- Journal at the undriven end of a roller brush, 300 rpm, in constant spray.
- Datum: inner end of the hub that holds it. All distances run outward along the axis.
- Hub: 15 mm bore, 42 mm long, with a keyway for a 5 × 5 × 14 key centred at 10 mm.
- An end disc with a 20.3 mm bore lies on the hub from 42 to 46 mm.
- Bearing: 15 mm bore, 14 mm wide, from 56 to 70 mm. Its inner ring must be clamped; the outer ring floats.
- A 6 mm spacer follows, then an M12 lock nut 14.4 mm high.
- Radial load at the bearing: 300 N.
- 300 needed a year.

Constant spray and a running bearing call for stainless steel, turned from both ends of a 304 bar.

The shank is 15.04 mm, pressed 42 mm deep into the hub; a keyseat matches the hub's keyway. A 20 mm collar from 42 to 56 mm centres the end disc and gives the inner ring its shoulder. The journal is 14.98 mm, so the bearing goes on by hand, and it stops at 69.5 mm, 0.5 mm short of the bearing's face. The nut therefore presses through the spacer on the ring and not on the stub.

From there it is M12, with a relief groove for the threading tool, and ends at 92 mm, 1.6 mm beyond the nut. At the hub's mouth 300 N × 21 mm = 6.3 N m, or 19 MPa.

The part in CadQuery (millimetres):

```python
"""End stub. Ends in M12 for the nut that clamps spacer and inner ring against the collar."""

import cadquery as cq

EDGE = 0.5  # lead-in on turned edges
SLIP = 0.02  # off a shaft that is pushed into its bore by hand
TIGHT = 0.02  # half the shank's interference in the hub
B2202 = (15, 35, 14, 21)
PLATE_T = 6
BELT_KEY = (5, 14, 4.5)
TUBE_END = 539
HUB_KEY_Z = 10
HUB_PLUG = 40
HUB_T = 2
STUB_COLLAR = 20
BEAM_END = 565
PLATE_Y = BEAM_END + PLATE_T
BRUSH_FLANGE = (60, 4)
BRUSH_FLOAT = 2  # the right bearing slides so far each way
BRUSH_BEARING_Y = {1: PLATE_Y - B2202[2], -1: PLATE_Y - B2202[2] - BRUSH_FLOAT}
STUB_Y, BRUSH_NUT_Y = TUBE_END - HUB_PLUG, PLATE_Y + BRUSH_FLANGE[1]

HUB_L = HUB_PLUG + HUB_T
STUB_SHOULDER, STUB_L, STUB_RELIEF = PLATE_Y - BRUSH_FLOAT - 0.5 - STUB_Y, BRUSH_NUT_Y + 16 - STUB_Y, (9.4, 2.65)
STUB_SHANK = (B2202[0] + 2 * TIGHT, HUB_L)

shank_r = STUB_SHANK[0] / 2
collar_r = STUB_COLLAR / 2
collar_end = BRUSH_BEARING_Y[-1] - STUB_Y
seat_r = (B2202[0] - SLIP) / 2
thread_r = 12 / 2
relief_r = STUB_RELIEF[0] / 2

stub = (
    cq.Workplane("XZ")
    .polyline([
        (0, 0),
        (shank_r - EDGE, 0),
        (shank_r, EDGE),
        (shank_r, HUB_L),
        (collar_r - EDGE, HUB_L),
        (collar_r, HUB_L + EDGE),
        (collar_r, collar_end - EDGE),
        (collar_r - EDGE, collar_end),
        (seat_r, collar_end),
        (seat_r, STUB_SHOULDER - EDGE),
        (seat_r - EDGE, STUB_SHOULDER),
        (relief_r, STUB_SHOULDER),
        (relief_r, STUB_SHOULDER + STUB_RELIEF[1]),
        (thread_r, STUB_SHOULDER + STUB_RELIEF[1]),
        (thread_r, STUB_L - EDGE),
        (thread_r - EDGE, STUB_L),
        (0, STUB_L),
    ])
    .close()
    .revolve(360, (0, 0), (0, 1))
)

width, length, seat = BELT_KEY
keyseat = (
    cq.Workplane("YZ", origin=(seat, 0, HUB_KEY_Z))
    .slot2D(length, width, 90)
    .extrude(2 * width)
)

result = stub.cut(keyseat)
```
